This ring joins a robot's turret to the case of the reducer that turns it. It centres the two, closes the grease room between them and covers the case. Heights are from the case flange's upper face.

- Case: flange 220 mm across, reaching down to -40; above it an h6 spigot of 182 mm, up to +19.
- Turret: flat foot at +26, with an H7 register of 182 mm, 5 mm deep, that has its own O-ring.
- M10 screws pass up through the case into the turret on a 203 mm circle. There are eleven: three about each quarter at 24 degree steps, with the middle one left out at 90 degrees, where a pinion stands.
- A fixed stop stands 127 mm from the axis.
- A zero gauge needs a 4 mm hole in front, at -33.

Loads: 3300 N m of tilt and 1225 N m of torque. We build 300 a year.

Everything here is round about one axis, so the ring is turned from S355 and then drilled. Steel keeps its thickness under the long M10 screws that clamp it.

The body fills the 26 mm between case and turret. A 182 mm spigot, 4 mm high, enters the turret, and an H7 bore of the same size takes the case. An O-ring gland at that bore's mouth, 2.75 mm wide and 1.55 deep, shuts the lower joint.

Eleven 11 mm holes pass the screws. Torque gives each only 1225 / 0.1015 / 11 = 1.1 kN sideways, which the clamped faces carry by friction.

A skirt reaches down over the full 40 mm of the case flange, with 0.3 mm of air. The outside is 236 mm, so it passes the stop with 9 mm to spare. The skirt's 7.7 mm wall is enough for the blind zero hole, 5 mm deep.

The model, in OpenSCAD:

```openscad
// J1 ring, on the robot's first axis. Heights are from the floor, so the case
// flange's upper face is at z = 197; x points to the front. The reducer's own
// levels run down from that face.

$fn = 96;
eps = 0.01;

LEAD = 0.3;  // chamfer of the square outside corners
PILOT_FIT = 0.01;  // the h6 spigots of motors and reducers in their H7 registers, on the radius
CASE_SCREW_CLEARANCE = 11;  // M10
GLAND_WIDTH = 2.75;
GLAND_DEPTH = 1.55;
ZERO_PIN = 4;  // each joint has a reamed hole in either link, for the two pins of the gauge that sets its zero
ZERO_DEPTH = 5;
DRILL_POINT = 0.3;  // of a 118 degree drill, in diameters

// Reducer: radii and levels from the case's mounting face
FLANGE_RADIUS = 110;
FLANGE_THICKNESS = 40;
BACK_RADIUS = 91;
BACK_LEVEL = -19;

J1_LEVEL = 197;  // the case's mounting face
J1_CASE_SCREW_RADIUS = 101.5;
J1_CASE_SCREWS = [for (quarter = [0, 90, 180, 270], step = [-24, 0, 24])
    if (quarter + step != 90) quarter + step];  // the pinion stands in the gap

TURRET_FOOT = 223;
RING_LOW = J1_LEVEL - FLANGE_THICKNESS;
RING_RADIUS = 118;
RING_SKIRT = FLANGE_RADIUS + 0.3;
RING_SPIGOT = BACK_RADIUS;
RING_STEP = J1_LEVEL - BACK_LEVEL + 1;

J1_RING = [
    [RING_SKIRT, RING_LOW],
    [RING_RADIUS, RING_LOW],
    [RING_RADIUS, TURRET_FOOT],
    [RING_SPIGOT - PILOT_FIT, TURRET_FOOT],
    [RING_SPIGOT - PILOT_FIT, TURRET_FOOT + 4],
    [RING_SPIGOT - 5, TURRET_FOOT + 4],
    [RING_SPIGOT - 5, RING_STEP],
    [RING_SPIGOT, RING_STEP],
    [RING_SPIGOT, J1_LEVEL + GLAND_DEPTH],
    [RING_SPIGOT + GLAND_WIDTH, J1_LEVEL + GLAND_DEPTH],
    [RING_SPIGOT + GLAND_WIDTH, J1_LEVEL],
    [RING_SKIRT, J1_LEVEL]
];

function unit(v) = v / norm(v);

// A turned profile, counterclockwise, with its square outside corners chamfered.
function broken(profile, size = LEAD) =
    let (n = len(profile))
    [for (k = [0 : n - 1])
        let (
            here = profile[k],
            come = unit(here - profile[(k + n - 1) % n]),
            go = unit(profile[(k + 1) % n] - here)
        )
        each (cross(come, go) > 0.99 ? [here - come * size, here + go * size] : [here])
    ];

module case_screws() {
    for (angle = J1_CASE_SCREWS)
        rotate([0, 0, angle])
            translate([J1_CASE_SCREW_RADIUS, 0, J1_LEVEL - eps])
                cylinder(d = CASE_SCREW_CLEARANCE, h = TURRET_FOOT - J1_LEVEL + 2 * eps);
}

module zero_hole() {
    translate([RING_RADIUS, 0, RING_LOW + 7])
        rotate([0, -90, 0])
            rotate_extrude()
                polygon([
                    [0, -eps],
                    [ZERO_PIN / 2, -eps],
                    [ZERO_PIN / 2, ZERO_DEPTH],
                    [0, ZERO_DEPTH + DRILL_POINT * ZERO_PIN]
                ]);
}

difference() {
    rotate_extrude($fn = 360)
        polygon(broken(J1_RING));
    case_screws();
    zero_hole();
}
```
